The middle shell of a fanless servo motor: it holds the stator, sheds its heat and spaces the two end shields. Zero is the front shield's face.

- Stator: steel, 80 mm across, from -2 to 64 mm, put in from the front. A tab on it, at 345° from +x toward +y, is 3 mm wide and 0.5 mm high. It must not turn or creep.
- Shields: faces at 0 and 62 mm, each with an 84 mm bore 5.2 mm deep that also holds a 1.5 mm O-ring.
- Four M4 tie screws pass from shield to shield at (±23.5, ±38.5) from the axis.
- 15 N m at peak, both ways.
- About 130 W of heat in still air of 40 °C; expect 115 to 120 °C here.
- Room: 100 x 100 mm across, less its corners: four M6 flange screws with 10 mm heads go in there from the rear, at (±38.9, ±38.9) from the axis.
- IP54. Make 5,000 a year.

Everything but the ends is the same along the length: a round bore, an outside with ribs, and four screw holes. An extrusion gives all of that in one section, and 6063 conducts heat well.

The section is 87 mm over its flats, with eight ribs 10 mm wide. Four ribs carry the 4.5 mm holes for the tie screws, outside the sealed joint.

The bore is 79.9 mm, so the warmed body shrinks onto the stator by 0.1 mm. At 115 °C aluminium outgrows steel by 80 x 11.5e-6 x 95 = 0.09 mm, and little grip is left. A keyway 3.1 mm wide therefore takes the stator's tab and its torque, and a shoulder of 78.8 mm stops the stack at 64 mm. The tab has 0.1 mm of play, though, and nothing stops the stack toward the front. With only 0.01 mm of grip left, which the tolerances can use up, the seat also needs retaining compound good for 150 °C, or the stator can rock and creep.

Each end is turned to a spigot 4 mm long, which leaves 1.2 mm for the squeezed O-ring. The spigots are 83.89 mm, small enough for the shrink fit to swell them by 0.08 mm and still let them enter.

The part in build123d (millimetres):

```python
"""Motor body. The front shield's face, the brief's zero, is at z = 199 here; z runs toward the rear."""

import math
from build123d import *

BODY_HALF, BODY_R, RIB_R, RIB_AT = 43.5, 45.5, 5, 23.5
TIE_SCREWS = [(a * RIB_AT, b * (BODY_HALF - RIB_R)) for a in (-1, 1) for b in (-1, 1)]
BODY_Z = (199, 261)
PAD_R = 66
JOINT_D = 84
JOINT_L = 4
STACK_Z = 197
STACK_L = 66
STATOR_D = 80
STATOR_GRIP, BODY_SWELL = 0.1, 0.08     # the shrink fit outlasts what the body gains when hot; it widens the body's spigots
NOTCH_ANGLE = 165
BODY_KEYWAY = (3.1, 0.7)
BODY_SHOULDER_D = 78.8
CLEARANCE = {3: 3.4, 4: 4.5, 6: 6.6}


def half_section(points):
    """The (radius, z) outline of a round piece."""
    with BuildSketch(Plane.XZ) as section:
        with BuildLine():
            Polyline(*points, close=True)
        make_face()
    return section.sketch


def motor_outline(z, grow=0):
    """A round body with four flats and eight ribs; its corners are left free for the flange screws."""
    half = BODY_HALF + grow
    with BuildSketch(Plane.XY.offset(z)) as outline:
        Circle(BODY_R + grow)
        Rectangle(2 * half, 2 * half, mode=Mode.INTERSECT)
        for turn, places in ((90, [(-RIB_AT, 0), (RIB_AT, 0)]), (0, [(0, -RIB_AT), (0, RIB_AT)])):
            with Locations(*places):
                SlotOverall(2 * half, 2 * (RIB_R + grow), rotation=turn)
        fillet(outline.vertices().filter_by(lambda v: abs(math.hypot(v.X, v.Y) - BODY_R - grow) < 0.01 and min(abs(v.X), abs(v.Y)) > RIB_AT - RIB_R - 3), 1.5)
    return outline.sketch


def body_profile():
    """The extrusion, with stock in its bore."""
    with BuildSketch() as profile:
        add(motor_outline(0))
        Circle(STATOR_D / 2 - 1, mode=Mode.SUBTRACT)
        with Locations(*TIE_SCREWS):
            Circle(CLEARANCE[4] / 2, mode=Mode.SUBTRACT)
    return profile.sketch


BODY_ENDS = (BODY_Z[0] - JOINT_L, BODY_Z[1] + JOINT_L)
BODY_SPIGOT_D = JOINT_D - 0.03 - BODY_SWELL
STATOR_SEAT_R = (STATOR_D - STATOR_GRIP) / 2
BODY_BORE = [(STATOR_SEAT_R + 0.3, BODY_ENDS[0]), (STATOR_SEAT_R, BODY_ENDS[0] + 0.3), (STATOR_SEAT_R, STACK_Z + STACK_L),
             (BODY_SHOULDER_D / 2, STACK_Z + STACK_L), (BODY_SHOULDER_D / 2, BODY_ENDS[1])]

with BuildPart() as body:
    extrude(Plane.XY.offset(BODY_ENDS[0]) * body_profile(), BODY_ENDS[1] - BODY_ENDS[0])
    revolve(half_section([(0, BODY_ENDS[0]), *BODY_BORE, (0, BODY_ENDS[1])]), Axis.Z, mode=Mode.SUBTRACT)
    with BuildSketch(Plane.XY.offset(BODY_ENDS[0])):
        Rectangle(STATOR_D / 2 + BODY_KEYWAY[1], BODY_KEYWAY[0], NOTCH_ANGLE + 180, align=(Align.MIN, Align.CENTER))
    extrude(amount=BODY_ENDS[1] - BODY_ENDS[0], mode=Mode.SUBTRACT)
    r = BODY_SPIGOT_D / 2
    for face, end, way in zip(BODY_Z, BODY_ENDS, (1, -1)):
        revolve(half_section([(r - 0.3, end), (r, end + way * 0.3), (r, face), (PAD_R, face), (PAD_R, end)]), Axis.Z, mode=Mode.SUBTRACT)

result = body.part
```
